- Cushions the end stops of a robot's base axis. It lies loose round a reducer, and is dragged along by the turning part until it lands on a fixed ledge.
- Datum: the base axis, on the floor where the ring lies. The reducer's hub is 112 mm across. From 16.5 mm up, its flange reaches out to a radius of 69 mm.
- The well's wall has a radius of 88 mm. Two fixed ledges reach in from it to a radius of 69 mm, and are 11.5 mm high. The turning part's underside is 28.5 mm up.
- Two steel blocks, 15 mm wide and 25 mm high, are bonded to the cushion's ends at a mean radius of 78.5 mm. Each spans 16°. They take all contact with lug and ledge.
- With its blocks, the cushion spans 92°.
- Load: 430 Nm at the drive's peak; about 215 J in a full-speed run-in.
- It must turn freely and not climb.
- 2,000 a year.

The two blocks leave 60° for the cushion, which is 82 mm at the mean radius. Its ends match the blocks, 15 × 25 mm. At peak torque the force is 430 / 0.0785 = 5.5 kN, or 15 MPa. Soft rubber would be crushed by that, so I take polyurethane rubber of 60 Shore D. If it is squeezed by a third, 27 mm, the run-in needs a mean force of 215 / 0.027 = 8.0 kN. That has to be tested.

The tall part starts at a radius of 71 mm, 2 mm outside the reducer's flange, and ends at 86 mm, 2 mm inside the wall. Below the flange a hoop, 9 × 6 mm, runs right round the hub with 0.5 mm of play and guides the ring. A moulded ring needs that much: a polyurethane bore of this size varies by about ±0.5 mm, and 20 °C of cooling shrinks it by 0.3 mm more than the hub. With a bore of 112.3 mm the ring could grip the hub by 0.5 mm and not turn freely; with 113 mm at least 0.2 mm of play is left across the diameter. The largest bore, 113.5 mm, lets the ring lie 0.75 mm off centre, and its tall part still clears flange and wall by 1.25 mm.

When squeezed, the cushion could ride up. A ridge along its top runs 1 mm below the turning part and keeps it down. The ring is pressed and cured in a two-plate mould.

The model, in build123d:

```python
"""Base stop ring. A hoop round the hub of reducer 1 carries the buffer that is squeezed between the two dogs. Its ridge runs close under the shoulder, which keeps it down."""

import math
from collections import namedtuple
from build123d import *

STOP_R, STOP_PLAY = {1: 78.5, 4: 40.5}, 0.5  # the moulded bore varies, and shrinks in the cold
STOP_BLOCK = (15, 25)
STOP_BUFFER_ANGLE = 60
STOP_HOOP = (9, 6)
STOP_RIDGE = 2.6
Ring = namedtuple("Ring", "pcd count size length")  # a circle of screws
Hat = namedtuple("Hat", "hub_d hub_l hub_ring pilot flange_d flange_t flange_ring spigot spigot_l gear_d o_ring")
SIZE_32 = Hat(112, 18, Ring(92, 12, 6, 20), 70, 138, 12, Ring(125, 12, 6, 25), 100, 5, 80, 106)
RING_MIDDLE = {1: 180, 4: -90}  # where the buffer lies on each ring


def outline(points):
    """A polygon; a third number rounds that corner."""
    spots, runs = [Vector(p[0], p[1]) for p in points], []
    for k, spot in enumerate(spots):
        radius = points[k][2] if len(points[k]) > 2 else 0
        if not radius:
            runs.append([spot])
            continue
        back, on = (spots[k - 1] - spot).normalized(), (spots[(k + 1) % len(spots)] - spot).normalized()
        half = math.radians(back.get_angle(on)) / 2
        reach = radius / math.tan(half)
        runs.append([spot + back * reach, spot + (back + on).normalized() * (radius / math.sin(half) - radius), spot + on * reach])
    edges = []
    for run, following in zip(runs, runs[1:] + runs[:1]):
        edges += [Edge.make_three_point_arc(*run)] if len(run) == 3 else []
        edges.append(Edge.make_line(run[-1], following[0]))
    face = Face(Wire(edges))
    return face if face.normal_at().Z > 0 else -face


def turn(points, plane=Plane.XY, mode=Mode.ADD):
    """Revolves an outline of (radius, height) about the plane's normal."""
    revolve(plane * (Plane.XZ * outline(points)), Axis(plane.origin, plane.z_dir), mode=mode)


def sector(section, middle, angle, mode=Mode.ADD):
    """Revolves a section of (radius, height) through an angle about z."""
    revolve(Rot(0, 0, middle - angle / 2) * (Plane.XZ * section), Axis.Z, angle, mode=mode)


(width, height), hoop = STOP_BLOCK, STOP_HOOP[1]
inside, outside = SIZE_32.hub_d / 2 + STOP_PLAY, STOP_R[1] + width / 2
with BuildPart() as ring:
    turn([(inside, 0), (inside + STOP_HOOP[0], 0), (inside + STOP_HOOP[0], hoop), (inside, hoop)])
    sector(outline([(inside, 0), (outside, 0), (outside, height, 1), (STOP_R[1], height + STOP_RIDGE, 2), (outside - width, height, 1), (outside - width, hoop, 2), (inside, hoop)]),
           RING_MIDDLE[1], STOP_BUFFER_ANGLE)

result = ring.part
```
